Design the rear shell of a 64 mm robot joint, 1,500 a year, which can reach 100 °C; depths are from the joint's front face, and angles count anticlockwise as seen from behind. In front it meets a ring gear's flange at 16.2 mm, with a 50.98 mm pilot to 18.25 mm, eight M2.5 screws (59 mm circle, evenly spaced from 0°, to 21 mm) and two 2.5 mm dowels (57 mm circle, 22.5° and 157.5°, to 19.5 mm); inside sit a second steel ring gear, 51.06 mm across from 21.25 to 29.9 mm, with a 50.4 mm neck ahead of it, which must hold 5.2 Nm, a 0.5 mm baffle of 50.8 mm behind it, and a 57 mm rotor. A 58.95 mm bulkhead enters from behind to 44.7 mm, one way only; its 64 mm rim starts at 49.7 mm, the cover at 52.3 mm, four M3 countersunk screws hold it at 47 mm, every 90° from 0°, and cable sockets need openings 10.8 and 12 mm wide at 66° and 119.5°, from 46.5 mm back.

The second ring gear decides the front half. It is shrunk into a 51 mm bore with 0.06 mm of interference. Aluminium outgrows steel by 51 × 80 × 0.000012 = 0.05 mm at 100 °C, so the fit stays just tight, and eight radial M2.5 set screws onto the neck lock it as well. A ledge of 49 mm bore stops the baffle.

Behind the ledge the bore opens to 59 mm, 1 mm clear of the rotor all round, and the wall is 2.5 mm. The countersinks reach to 50.5 mm, past the seam at 49.7 mm, so each lies on a tab that runs back to the cover. Three tabs are 11.2 mm wide and one 12.2 mm, which lets the bulkhead in one way only.

It is turned from 7075 bar, milled for tabs and openings, drilled and anodised dark. Radial slots take the dowels, so the pilot alone centres.

CAD program (CadQuery, mm):

```python
"""Motor housing."""

from math import cos, hypot, radians, sin, sqrt
import cadquery as cq

SLIP = 0.03
LEAD = 0.3  # lead-in chamfer
EDGE = 0.2  # broken edge
PITCH = {2: 0.4, 2.5: 0.45, 3: 0.5}  # ISO 261 coarse threads
SHELL_D = 64
MOTOR_HOUSING_Z = 16.2
MOTOR_HOUSING_END = 49.7
COVER_Z = 52.3
NOTCHES = 8
TIE_PCD = 59
TIE_M = 2.5
TIE_THREAD = 5.6
MOUNT_ANGLE = -11.25
DOWEL_D = 2.5
DOWEL_PCD = 57
DOWEL_ANGLES = (22.5, 157.5)
DOWEL_DEPTH, DOWEL_SLOT_L = 3.6, 3
GEAR_BORE = 51
PILOT_ROOT = 0.5  # eases the corners under the output ring's flange
LOCK_M, LOCK_Z = 2.5, 19.8
LOCK_NECK_D = 50.4
BAFFLE_Z = 29.9
BAFFLE_T = 0.5
LEDGE_BORE, LEDGE_END, LEDGE_CHAMFER = 49, 31.2, 0.5
MOTOR_BORE = 59
TABS = 4
TAB_W = 11.2
TAB_BLEND = 0.9
KEY_TAB_W, KEY_TAB_ANGLE = 12.2, 270  # the end shield goes in one way only
RADIAL_Z = 47
RADIAL_HOLE = 3.2
RADIAL_SINK = 0.15
RADIAL_CSK = 6.72
PRY_W, PRY_DEPTH, PRY_ANGLE = 1.7, 0.8, 40.5
PORTS = ((66, 10.8), (119.5, 12))  # angle and width of the socket recesses
PORT_Z = 46.5
RIM_BORE = 47.6
CORNER = 1.35  # what a 2.5 mm cutter leaves


def polar(d, angle):
    return (d / 2 * cos(radians(angle)), d / 2 * sin(radians(angle)))


def spaced(count, first=0):
    return [first + 360 * k / count for k in range(count)]


def pattern(pcd, angles):
    return [polar(pcd, a) for a in angles]


TIE_AT = pattern(TIE_PCD, spaced(NOTCHES))
TAB_ANGLES = [a for a in spaced(TABS) if a != KEY_TAB_ANGLE]
LOCK_ANGLES = spaced(NOTCHES, MOUNT_ANGLE)


def corners(outline):
    """The (radius, z) corners of a turned outline, with its chamfers."""
    points, out = [(row[0] / 2, row[1]) for row in outline], []
    for k, (row, (r, z)) in enumerate(zip(outline, points)):
        if len(row) == 2:
            out.append((r, z))
            continue
        for r1, z1 in (points[k - 1], points[(k + 1) % len(points)]):
            share = row[2] / hypot(r1 - r, z1 - z)
            out.append((r + (r1 - r) * share, z + (z1 - z) * share))
    return out


def level(z):
    return cq.Workplane("XY", origin=(0, 0, z))


def tapped_holes(places, m, z, depth):
    """Blind threads from the face at z, drilled two pitches further."""
    threads = level(z).pushPoints(places).circle(m / 2).extrude(depth)
    drills = level(z).pushPoints(places).circle((m - PITCH[m]) / 2).extrude(depth + 2 * PITCH[m])
    return threads.union(drills)


def radial(d, angle, z):
    """A workplane on a cylinder of diameter d, with its Z pointing outward."""
    return cq.Workplane(cq.Plane((*polar(d, angle), z), (0, 0, 1), (*polar(2, angle), 0)))


def recess(angle, width, root, z, corner=CORNER, wall=SHELL_D / 2):
    """A straight-sided cut from the radius root out through a wall."""
    return (
        cq.Workplane("XY")
        .box(wall + corner + 0.1 - root, width, COVER_Z - z, centered=(False, True, False))
        .edges("|Z")
        .fillet(corner)
        .translate((root, 0, z))
        .rotate((0, 0, 0), (0, 0, 1), angle)
    )


def tab(width, angle):
    """One of the motor housing's tabs, which clock the end shield."""
    inner, outer = sqrt((MOTOR_BORE / 2) ** 2 - (width / 2) ** 2), SHELL_D / 2 + 1
    return (
        level(MOTOR_HOUSING_END)
        .moveTo(inner, -width / 2)
        .lineTo(outer, -width / 2)
        .lineTo(outer, width / 2)
        .lineTo(inner, width / 2)
        .threePointArc((MOTOR_BORE / 2, 0), (inner, -width / 2))
        .close()
        .extrude(COVER_Z - MOTOR_HOUSING_END)
        .edges("|Z")
        .edges("<X")
        .fillet(TAB_BLEND)
        .rotate((0, 0, 0), (0, 0, 1), angle)
    )


def between_tabs():
    cut = level(MOTOR_HOUSING_END).circle(SHELL_D).extrude(COVER_Z - MOTOR_HOUSING_END)
    for a in TAB_ANGLES:
        cut = cut.cut(tab(TAB_W, a))
    return cut.cut(tab(KEY_TAB_W, KEY_TAB_ANGLE))


BAFFLE_END = BAFFLE_Z + BAFFLE_T
MOTOR_HOUSING = [(GEAR_BORE, MOTOR_HOUSING_Z, PILOT_ROOT + EDGE), (SHELL_D, MOTOR_HOUSING_Z, 0.1), (SHELL_D, COVER_Z, 0.1),
                 (MOTOR_BORE, COVER_Z, LEAD), (MOTOR_BORE, LEDGE_END), (LEDGE_BORE, LEDGE_END, LEDGE_CHAMFER),
                 (LEDGE_BORE, BAFFLE_END), (GEAR_BORE, BAFFLE_END)]

housing = cq.Workplane("XZ").polyline(corners(MOTOR_HOUSING)).close().revolve(360, (0, 0, 0), (0, 1, 0))
housing = housing.cut(between_tabs())  # the tabs' ends are square
for angle, width in PORTS:
    housing = housing.cut(recess(angle, width, RIM_BORE / 2, PORT_Z))
housing = housing.cut(recess(PRY_ANGLE, PRY_W, MOTOR_BORE / 2 - 1.2, MOTOR_HOUSING_END - PRY_DEPTH, 0.8))
housing = housing.cut(tapped_holes(TIE_AT, TIE_M, MOTOR_HOUSING_Z, TIE_THREAD))

# The dowel slots' flanks clock the piece and back up the screws' friction; their length leaves the centring to the pilot.
for a in DOWEL_ANGLES:
    housing = housing.cut(
        level(MOTOR_HOUSING_Z)
        .pushPoints([polar(DOWEL_PCD, a)])
        .slot2D(DOWEL_SLOT_L, DOWEL_D + SLIP, a)
        .extrude(DOWEL_DEPTH)
    )

for a in LOCK_ANGLES:
    housing = housing.cut(radial(SHELL_D, a, LOCK_Z).circle(LOCK_M / 2).extrude(-(SHELL_D - LOCK_NECK_D) / 2))
for a in spaced(TABS):
    housing = (
        housing.copyWorkplane(radial(SHELL_D, a, RADIAL_Z))
        .pushPoints([(0, 0)])
        .cskHole(RADIAL_HOLE, RADIAL_CSK + 2 * RADIAL_SINK, 90, SHELL_D - MOTOR_BORE)
    )

result = housing
```
